This block closes the top of a vacuum ejector's body and carries its valves. Datum: front end of the body's top face, mid-width; x rearward, y across, z up, in mm.

- Body: face 60 x 16; M2 x 16 screws at x 10 and 55.5, y ±5.9
- Supply air below: 0.7 MPa over 340 mm², proof 1.05 MPa; 1 mm gasket squeezed to 0.75
- Two cartridges in 10 mm bores at x 29 and 45, tops at z 11.5; each needs a vent at z 4.4, between its O-rings at z 2.3 and 6.15, and pilot air on top, which may enter at the side above z 7.7, where the cartridge is only 9.5 wide
- Two pilots on top at z 15: inlets x 7.8 and 52.2, outlets 3.4 wide at x 11.2 and 48.8; M1.6 screws at x 7.3 and 52.7, y ±3.6
- Pilot supply rises at x 9.8, y -1.4 and at x 52.2, y 0
- M3 blow-off needle along y 1.8, z 4.1, head 4.2 wide to x 7.7; air enters at x 20.5, leaves at x 15.4; a 1 x 8 pin, upright from z 0 at x 3.5, y 3.45, keeps it from being screwed out
- Rides on a moving arm; 30,000 yearly

Many passages meet in one light part, so it is moulded in glass-filled PBT, and only threads, vents, pin hole and slanted passages are machined. Supply air lifts it with 0.7 MPa x 340 mm² = 240 N, or an average of 60 N on each of four M2 screws.

The cartridge bores leave 3 mm of wall on each side. A narrow rib in each roof holds the cartridge down and leaves 0.4 mm above it for pilot air.

The rear pilot sits over its supply and its cartridge, so two straight holes serve it. At the front, a hole straight down from the inlet would cut into the needle's 4.3 mm bore. The feed therefore rises beside the needle and a slanted drilling joins it to the inlet. A second drilling, 27 degrees below level, takes the signal to the front cartridge. Both start under the pilot, so they need no plugs.

Pockets core out the thick places, such as between the cartridges, to keep the walls even.

The model, in CadQuery:

```python
"""Valve block."""

from math import atan2, cos, degrees, hypot, radians, sin, tan
import cadquery as cq

THICK, BODY_L, BODY_H, BLOCK_H = 16, 60, 70, 15
SIDE = THICK / 2
EDGE = 0.4
DRAFT = 0.5  # on the mouldings' sides
GASKET_SEAT = 0.75
LAND = 1.3
BLOCK_SCREWS = [(x, y) for x in (10, 55.5) for y in (-5.9, 5.9)]
RELEASE_X, SUPPLY_X, SEAT_Z = 29, 45, 64
POPPETS = [(RELEASE_X, 0), (SUPPLY_X, 0)]
COLLAR_D = 10
SLEEVE_H = 17.5
LEAD_IN = 0.6
BREATHER_D = 1
BREATHER_Z = 10.4
SLEEVE_TOP = SEAT_Z + SLEEVE_H - BODY_H
SLEEVE_ROOF = SLEEVE_TOP + 0.4
NEEDLE_Y = 1.8
NEEDLE_Z = 4.1
NEEDLE_D = 4.3
NEEDLE_BORE, NEEDLE_TAP, NEEDLE_SEAT_X, NEEDLE_PIN = 8.2, 7.8, 18, (3.5, NEEDLE_Y + 1.65)
BLOW_IN = (20.5, NEEDLE_Y)
BLOW_OUT = (15.4, NEEDLE_Y)
BLOW_D = 2
NEEDLE_BORES = [(NEEDLE_BORE, NEEDLE_D), (NEEDLE_SEAT_X, 2.5), (BLOW_IN[0], 1.2)]  # head, thread, seat
PILOT_FEED, FEED_TOP, SIGNAL_X, SIGNAL_DIP, SIGNAL_L, PASSAGE_D = (9.8, -1.4), 8, 10.85, 27, 16, 1.2  # the front pilot's air
HEAD_SUNK = 2.2
PILOT_X = 2.2
PILOT_SCREWS = [(5.1, -3.6), (5.1, 3.6)]
PILOT_TAP = 6
INLET_X = 5.6
PILOT_OUT_X = 9.5
GALLERY = [
    (PILOT_FEED, (13.4, -2.6), 2.2),
    ((13.4, -2.6), (26, -2.6), 3.2),
    (*POPPETS, COLLAR_D + LEAD_IN),
    (POPPETS[1], (BODY_L - PILOT_X - INLET_X, 0), 2.2),
    (BLOW_OUT, (26, NEEDLE_Y), BLOW_D),
]


def span(size, middle=0):
    return middle - size / 2, middle + size / 2


def level(z):
    return cq.Workplane("XY", origin=(0, 0, z))


def rounded(z, x, y, r):
    """A rectangle with rounded corners, ready to extrude from height z."""
    outline = cq.Sketch().rect(x[1] - x[0], y[1] - y[0]).vertices().fillet(r)
    return cq.Workplane("XY", origin=(sum(x) / 2, sum(y) / 2, z)).placeSketch(outline)


def under_pilots(points):
    """Places on a pilot valve, as they lie on the valve block: the front valve's, then the rear one's."""
    return [(PILOT_X + x, y) for x, y in points] + [(BODY_L - PILOT_X - x, -y) for x, y in points]


def block_drillings():
    """Mouth, way, diameter and depth of the front pilot's feed and signal, the needle's pin hole and both pistons' breathers"""
    inlet, dip = cq.Vector(PILOT_X + INLET_X, 0, BLOCK_H), radians(SIGNAL_DIP)
    feed = cq.Vector(*PILOT_FEED, FEED_TOP) - inlet
    return [
        (inlet, feed.normalized(), PASSAGE_D, feed.Length),
        (cq.Vector(SIGNAL_X, 0, BLOCK_H), cq.Vector(cos(dip), 0, -sin(dip)), PASSAGE_D, SIGNAL_L),
        (cq.Vector(*NEEDLE_PIN, 0), cq.Vector(0, 0, 1), 1, 8),
        *[(cq.Vector(x, SIDE, SEAT_Z + BREATHER_Z - BODY_H), cq.Vector(0, -1, 0), BREATHER_D, 4) for x, _ in POPPETS],
    ]


top, roof, notch = BLOCK_H, SLEEVE_ROOF, SIGNAL_X + 2
inlet, _, rear_inlet, rear_outlet = under_pilots([(INLET_X, 0), (PILOT_OUT_X, 0)])
needle = (NEEDLE_Y, NEEDLE_Z)

block = rounded(0, (0, BODY_L), span(THICK), EDGE).extrude(top, taper=DRAFT)
block = block.faces(">Z").edges().chamfer(0.25)

# Screws, their heads sunk in slots that run out at the sides
head_slots = [(x, 1.5 * y) for x, y in BLOCK_SCREWS]
block = block.cut(level(top).pushPoints(head_slots).slot2D(5.9 + 4.3, 4.3, 90).extrude(-HEAD_SUNK))
block = block.cut(level(0).pushPoints(BLOCK_SCREWS).circle(2.4 / 2).extrude(top, taper=DRAFT))

# Gasket seat
for a, b, width in GALLERY:
    width += 2 * (LAND + 0.15)
    dx, dy = b[0] - a[0], b[1] - a[1]
    block = block.cut(
        cq.Workplane("XY", origin=((a[0] + b[0]) / 2, (a[1] + b[1]) / 2, 0))
        .slot2D(hypot(dx, dy) + width, width, degrees(atan2(dy, dx)))
        .extrude(GASKET_SEAT)
    )

# Sleeves
block = block.cut(level(0).pushPoints(POPPETS).circle(COLLAR_D / 2).extrude(roof, taper=DRAFT))
block = block.cut(
    level(GASKET_SEAT).pushPoints(POPPETS).circle((COLLAR_D + LEAD_IN) / 2).extrude(1, taper=20)
)  # leads the O-rings in
block = block.union(
    level(SLEEVE_TOP).pushPoints(POPPETS).rect(0.8, COLLAR_D + 1).extrude(roof - SLEEVE_TOP)
)  # holds the sleeve down

# Pilot air: straight through at the rear; at the front a cone and a notch start two slanted drillings
block = block.cut(level(0).pushPoints([rear_inlet]).circle(1.4 / 2).extrude(top))
block = block.cut(level(roof).pushPoints([rear_outlet]).circle(PASSAGE_D / 2).extrude(top - roof))
block = block.cut(level(0).pushPoints([PILOT_FEED]).circle(1.4 / 2).extrude(FEED_TOP + 1, taper=DRAFT))
block = block.cut(cq.Solid.makeCone(1.4 / 2, 0, 1.4 / 2, cq.Vector(*inlet, top), cq.Vector(0, 0, -1)))
block = block.cut(
    cq.Workplane("XZ")
    .polyline([
        (SIGNAL_X, top),
        (notch, top),
        (notch - 1.6 * tan(radians(SIGNAL_DIP)), top - 1.6),
        (SIGNAL_X + 0.3, top - 1.6),
    ])
    .close()
    .extrude(1.4 / 2, both=True)
)

# Release needle
for end, d in NEEDLE_BORES:
    block = block.cut(cq.Workplane("YZ").pushPoints([needle]).circle(d / 2).extrude(end))
block = block.cut(level(0).pushPoints([BLOW_IN, BLOW_OUT]).circle(1.6 / 2).extrude(NEEDLE_Z + 0.9))
block = block.cut(level(top).pushPoints(under_pilots(PILOT_SCREWS)).circle(1.25 / 2).extrude(-PILOT_TAP - 1))

# Coring
for x, y in (
    ((1.4, 5.6), (-6.6, -1.6)),
    ((12.8, 22.8), (-4.2, -1.9)),
    ((12.8, 23.6), (4.9, 6.7)),
    ((35.3, 38.7), span(9.8)),
    ((55.4, 58.6), span(6.6)),
):
    block = block.cut(rounded(0, x, y, 0.8).extrude(top - 3, taper=DRAFT))
for y in ((5, 6.8), (-6.8, -5)):
    block = block.cut(rounded(0, (50.2, 53.3), y, 0.8).extrude(top - PILOT_TAP - 1.5, taper=DRAFT))
block = block.cut(rounded(top, (2.8, 4.8), (-0.6, 4.6), 0.8).extrude(9.2 - top, taper=DRAFT))
block = block.cut(rounded(top, (12.8, 22.6), (1.9, 3.7), 0.8).extrude(7 - top, taper=DRAFT))

# Machining
block = block.cut(
    cq.Workplane("YZ", origin=(NEEDLE_BORE, 0, 0)).pushPoints([needle]).circle(3 / 2).extrude(NEEDLE_TAP)
)
block = block.cut(level(top).pushPoints(under_pilots(PILOT_SCREWS)).circle(1.6 / 2).extrude(-PILOT_TAP))
for at, way, d, depth in block_drillings():
    # A drilled hole with its 118 degree point
    block = block.cut(cq.Solid.makeCylinder(d / 2, depth + 2, at - way * 2, way))
    block = block.cut(cq.Solid.makeCone(d / 2, 0, 0.3 * d, at + way * depth, way))

result = block
```
